- Job: carry the side port of a right-angle vacuum valve, from the valve's barrel out to the port flange.
- Datum: the point where the side port's axis crosses the barrel's axis, at 90°.
- Barrel: 76.2 mm outside, 73 mm bore, with a 60.3 mm round opening on the port's axis. A 70 mm poppet slides in that bore, so nothing may stand into it.
- Flange: its socket is 63.8 mm wide and stops the tube's end 77.7 mm from the datum.
- A loose bolt ring with a 64 mm bore must slide on from the flange end and turn freely; its back lies 68.2 mm from the datum.
- Load: with the port blanked off, the atmosphere pushes it inwards with about 320 N.
- Inside: vacuum to 1e-9 mbar. Baked at 150 °C. Joints must be leak-tight without trapped gas.

The flange socket and the barrel's opening settle the tube at 63.5 mm outside and 60.3 mm bore, a 1.6 mm wall. The 320 N over its 311 mm² section is only 1 MPa, so welding and fit govern the shape. 304L welds well and suits the vacuum.

The foot is coped to the barrel's 76.2 mm outside and sits on it, bore to bore. Nothing reaches into the poppet's path, and the sealing weld can be run from inside the port.

Outside, a 3.2 mm blend leads from tube to barrel. It is trimmed to an ellipse 67.6 mm along the barrel and 63.7 mm across, which leaves an edge about 0.2 mm thick above and below. Such an edge melts into the barrel without filler.

The piece is turned from heavy tube, the blend is milled, and the foot is coped last, while there is still stiff metal to hold. The far end is square and plain, so the bolt ring slides over it.

The model, in FreeCAD:

```python
"""Side tube. Its origin is the axis crossing; its foot sits on the outside of the barrel, bore to bore."""

import FreeCAD as App
import Part
from FreeCAD import Vector

LEG = 85.7  # axis crossing to each flange face
TUBE_SETBACK = 8
WALL = 1.6
TUBE_D, BARREL_D = 63.5, 76.2
TUBE_BORE = TUBE_D - 2 * WALL
TOP_FLANGE_Z = 148
SEAT_Z = 47.5
SEAT_LIP = 3  # the barrel's lower end lies this far above the valve's seat
BARREL_Z = SEAT_Z + SEAT_LIP
BLEND_R = 3.2
SADDLE_H, SADDLE_W = 67.6, 63.7
SIDE_TUBE_END = LEG - TUBE_SETBACK
BARREL_SOCKET = 4
BARREL_L = TOP_FLANGE_Z + BARREL_SOCKET - BARREL_Z

# the barrel's seam line faces away from the tube
barrel = Part.makeCylinder(BARREL_D / 2, BARREL_L, Vector(0, 0, -BARREL_L / 2))
barrel.rotate(Vector(0, 0, 0), Vector(0, 0, 1), 180)

# turn z to x, with the tube's seam line on +y
along_x = App.Rotation(Vector(1, 1, 1), 120)
tube = Part.makeCylinder(TUBE_D / 2, SIDE_TUBE_END)
tube.Placement = App.Placement(Vector(0, 0, 0), along_x)
bore = Part.makeCylinder(TUBE_BORE / 2, LEG)
bore.Placement = App.Placement(Vector(0, 0, 0), along_x)

side = barrel.fuse(tube)
crossing = [e for e in side.Edges if isinstance(e.Curve, Part.BSplineCurve)]
side = side.makeFillet(BLEND_R, crossing)

ellipse = Part.Ellipse(Vector(0, 0, SADDLE_H / 2), Vector(0, SADDLE_W / 2, 0), Vector(0, 0, 0))
saddle = Part.Face(Part.Wire(ellipse.toShape())).extrude(Vector(LEG, 0, 0))
side = side.common(saddle.cut(bore))
side = side.cut(barrel)

result = side
Part.show(result)
```
